- Locks a machine's coupling on the rod of an air cylinder, so that it cannot unscrew.
- Rod: thread M16 x 1.5 over the first 29 mm from its tip, then a relief, then a shoulder at 32 mm.
- The coupling shares this thread and needs about 20 mm of it.
- Fitters use a 23 mm spanner.
- The load reverses with each stroke, up to 1,963 N.
- It may be put on either way round.
- Workshop air, -20 to 70 °C.
- One per cylinder: 20,000 a year.

The coupling's 20 mm leaves 9 mm of thread, so this is a thin lock nut, 8 mm thick. That still gives just over five turns of M16 x 1.5.

The hexagon is made 22.9 mm across flats, 0.1 mm under the spanner's size, so that the spanner still goes on over the zinc.

Both faces are bevelled at 30 degrees down to a 21.9 mm circle. The nut has no wrong side, and its corners do not dig into the coupling.

Soft C10C steel is cold formed, pierced and tapped. This wastes far less than turning from hexagon bar. Zinc plating suits workshop air.

The model, in FreeCAD:

```python
"""Rod nut."""

import FreeCAD as App
import Part
from FreeCAD import Vector
from math import cos, radians, sin, sqrt, tan

LEAD_IN = 0.5  # chamfer on bores and ends that are put together
FIT = 0.1  # what comes off a size that a spanner or a mounting plate goes over
ROD_M = 16
ROD_NUT_AF = 23 - FIT
ROD_NUT_T = 8


def lean(height, angle):
    """How far a drafted wall leans over its height."""
    return height * tan(radians(angle))


ROD_NUT_CORNER_D = ROD_NUT_AF * 2 / sqrt(3)
ROD_NUT_FACE_D = ROD_NUT_AF - 2 * LEAD_IN

corners = [Vector(ROD_NUT_CORNER_D / 2 * cos(radians(a)), ROD_NUT_CORNER_D / 2 * sin(radians(a)), 0)
           for a in range(0, 360, 60)]
nut = Part.Face(Part.makePolygon(corners + corners[:1])).extrude(Vector(0, 0, ROD_NUT_T))

# 30 degree bevels on the corners, at the bottom and at the top
face_r = ROD_NUT_FACE_D / 2
wide_r = face_r + lean(ROD_NUT_T, 60)
nut = nut.common(Part.makeCone(face_r, wide_r, ROD_NUT_T))
nut = nut.common(Part.makeCone(wide_r, face_r, ROD_NUT_T))

nut = nut.cut(Part.makeCylinder(ROD_M / 2, ROD_NUT_T + 2, Vector(0, 0, -1)))

result = nut.removeSplitter()
Part.show(result)
```
